The most heavily loaded teeth in our servo are on this pinion, which drives the output gear. At stall that mesh carries 1,420 N along the pitch circle, and together with the incoming drive the pinion presses on its pin with about 2 kN.

Measure in millimetres from the end that carries its wheel. A bronze thrust face stands at -0.2. The wheel fills 0.3 to 6.8, with a toothed bore 12.5 across the gaps and 10.8 across the tips, shaped to the pinion's own teeth and bonded. The output gear lies at 7.3 to 18.8 on an axis 24 away: 36 teeth, module 1, 20°, shift -0.4. A steel shim closes the far end at 18.9. The fixed pin is 5.97 across; speed is about 105 rpm, greased for life. 800 a year.

With 1,420 N on 11.5 mm of face, the flanks reach about 1,750 MPa for the seconds of a stall. That needs a hard case over a tough core: 16MnCr5, hobbed and case hardened.

The centres leave 12 teeth. A shift of +0.4 thickens their roots and brings the root circle to 10.3 mm, so 2.1 mm of steel remains round the 6 mm bore. The tips are shortened to 0.9 of the module against hardening through.

The full teeth are 12.1 mm long and cover the output gear at both ends. The other 6.8 mm is turned down to 12.45 mm and enters the wheel, where the teeth carry the torque. That end stands 0.3 mm proud of the wheel, so the pinion takes the thrust.

In the middle of the bore a pocket, 6.4 mm across and 3 mm wide, holds grease. The remaining bore sees about 22 MPa.

CAD program (build123d, mm):

```python
"""Pinion 3."""

import math
from collections import namedtuple
from functools import cache
from build123d import *

LEAD_IN = 0.3
Gear = namedtuple("Gear", "module teeth shift face thinned addendum pressure_angle", defaults=[1, 20])
SHORT_TIP = 0.9
PINION_3 = Gear(1, 12, 0.4, 12.1, 0.03, SHORT_TIP)
Coupling = namedtuple("Coupling", "major minor length")
COUPLING_3 = Coupling(12.5, 10.8, 6.8)
GLUE_GAP = 0.05
GREASE_POCKET_D, GREASE_POCKET_W = 6.4, 3  # in the middle of pinion 3's bore
MIDDLE_PIN_D = 6


def polar(radius, degrees):
    return radius * math.cos(math.radians(degrees)), radius * math.sin(math.radians(degrees))


def tip_diameter(gear):
    return gear.module * (gear.teeth + 2 * gear.addendum + 2 * gear.shift)


def root_diameter(gear):
    return gear.module * (gear.teeth - 2.5 + 2 * gear.shift)


@cache
def teeth(gear, tip=None, root=None):
    """The outline of involute teeth, one of them centred on +x."""
    angle = math.radians(gear.pressure_angle)
    base = gear.module * gear.teeth / 2 * math.cos(angle)
    tip, root = (tip or tip_diameter(gear)) / 2, (root or root_diameter(gear)) / 2
    at_base = (math.pi / 2 + 2 * gear.shift * math.tan(angle) - gear.thinned / gear.module) / gear.teeth + math.tan(angle) - angle
    foot = root if root > base - 0.02 else base
    radii = [foot + (tip - foot) * k / 4 for k in range(5)]
    rolls = [math.acos(min(1, base / r)) for r in radii]
    flank = [(r, math.degrees(at_base - math.tan(roll) + roll)) for r, roll in zip(radii, rolls)]
    pitch, at_foot, at_tip = 360 / gear.teeth, flank[0][1], flank[-1][1]
    edges = []
    for middle in (k * pitch for k in range(gear.teeth)):
        for side in (-1, 1):
            edges.append(Edge.make_spline([Vector(polar(r, middle + side * half)) for r, half in flank]))
            if foot > root:
                edges.append(Edge.make_line(polar(root, middle + side * at_foot), polar(foot, middle + side * at_foot)))
        edges.append(Edge.make_three_point_arc(*[polar(tip, middle + a) for a in (-at_tip, 0, at_tip)]))
        edges.append(Edge.make_three_point_arc(*[polar(root, middle + a) for a in (at_foot, pitch / 2, pitch - at_foot)]))
    with BuildSketch() as outline:
        add(Face(Wire(edges)))
    return outline.sketch


def circles(piece, *places):
    """A round piece's edges at (diameter, height) pairs."""
    return [e for e in piece.edges().filter_by(GeomType.CIRCLE) if any(abs(2 * e.radius - d) + abs(e.arc_center.Z - z) < 1e-3 for d, z in places)]


def pinion_teeth(gear, coupling):
    """The coupling from z = 0, and the full teeth above it."""
    with BuildPart() as pinion:
        extrude(teeth(gear), coupling.length + gear.face)
        with BuildSketch():
            Circle(tip_diameter(gear))
            Circle((coupling.major - GLUE_GAP) / 2, mode=Mode.SUBTRACT)
        extrude(amount=coupling.length, mode=Mode.SUBTRACT)
    return pinion.part


def hollow_pinion(gear, coupling):
    with BuildPart() as pinion:
        add(pinion_teeth(gear, coupling))
        Hole(MIDDLE_PIN_D / 2)
        chamfer(circles(pinion, (MIDDLE_PIN_D, 0), (MIDDLE_PIN_D, coupling.length + gear.face)), LEAD_IN)
    return pinion.part


with BuildPart() as pinion:
    add(hollow_pinion(PINION_3, COUPLING_3))
    with Locations((0, 0, (COUPLING_3.length + PINION_3.face) / 2)):
        Cylinder(GREASE_POCKET_D / 2, GREASE_POCKET_W, mode=Mode.SUBTRACT)

result = pinion.part
```
